The electronics of a robot stand in a room in its cast base, open underneath. This part closes that room and carries a circuit board. Datum: centre of the opening; x rearward, y sideways.

- Opening: 148 × 312 mm. The flat land round it ends at x −100 and +102, y ±183.
- Six M5 threads at x ±86, y 0 and ±168, each in an 11 mm pad that stands 3.5 mm proud of the land. A soft seal lies between.
- Board: 160 × 90 mm, on six stand-offs with M3 studs 4 mm long, at x −14 and +66, y 0 and ±75. It must come out with this part.
- Nothing may stick through into the dust below except screw heads.
- IP54; spray dust and damp.
- 1,000 a year.

A flat plate does the whole job: lid, seal face and board carrier. It is laser-cut from 4 mm mild steel and zinc-plated against the damp.

The thickness comes from the board. The stand-offs' 4 mm studs screw straight into the plate, with eight turns of M3 thread, and end flush with its underside. No nuts stand out below. These six threads run right through the lid, so the studs go in with anaerobic thread locker, which also seals them against dust and damp. The same 4 mm keeps the plate stiff between screws that are up to 172 mm apart, so the seal stays pressed.

It measures 193 × 358 mm, which overlaps the opening by 22 to 23 mm all round and stays 4 mm or more inside the land's edge. Six 5.5 mm holes take the M5 screws. The plate is drawn down onto the pads, so they set the seal's squeeze and the fitter can't crush it.

The part in CadQuery (millimetres):

```python
"""Base cover, with its underside at z 0. Here x runs from the robot's waist axis, so the centre of the opening lies at x 308."""

import cadquery as cq

FLOOR_SCREWS = [(x, y) for x in (222, 394) for y in (-168, 0, 168)]
SHEET_T = 4
BOARD_INSET = 5
MEASURING_BOARD, MEASURING_BOARD_AT = (160, 90), (334, 0)


def board_holes(size):
    return [(i * (size[0] / 2 - BOARD_INSET), j * (size[1] / 2 - BOARD_INSET)) for i in (-1, 0, 1) for j in (-1, 1)]


BOARD_SCREWS = [(MEASURING_BOARD_AT[0] + v, MEASURING_BOARD_AT[1] + u) for u, v in board_holes(MEASURING_BOARD)]

result = (
    cq.Workplane("XY", origin=(212, -179, 0))
    .box(405 - 212, 2 * 179, SHEET_T, centered=False)
    .edges("|Z")
    .fillet(8)
    .faces(">Z")
    .workplane(origin=(0, 0, 0))
    .pushPoints(FLOOR_SCREWS)
    .hole(5.5)
    .pushPoints(BOARD_SCREWS)
    .hole(3)  # tapped M3
)
```
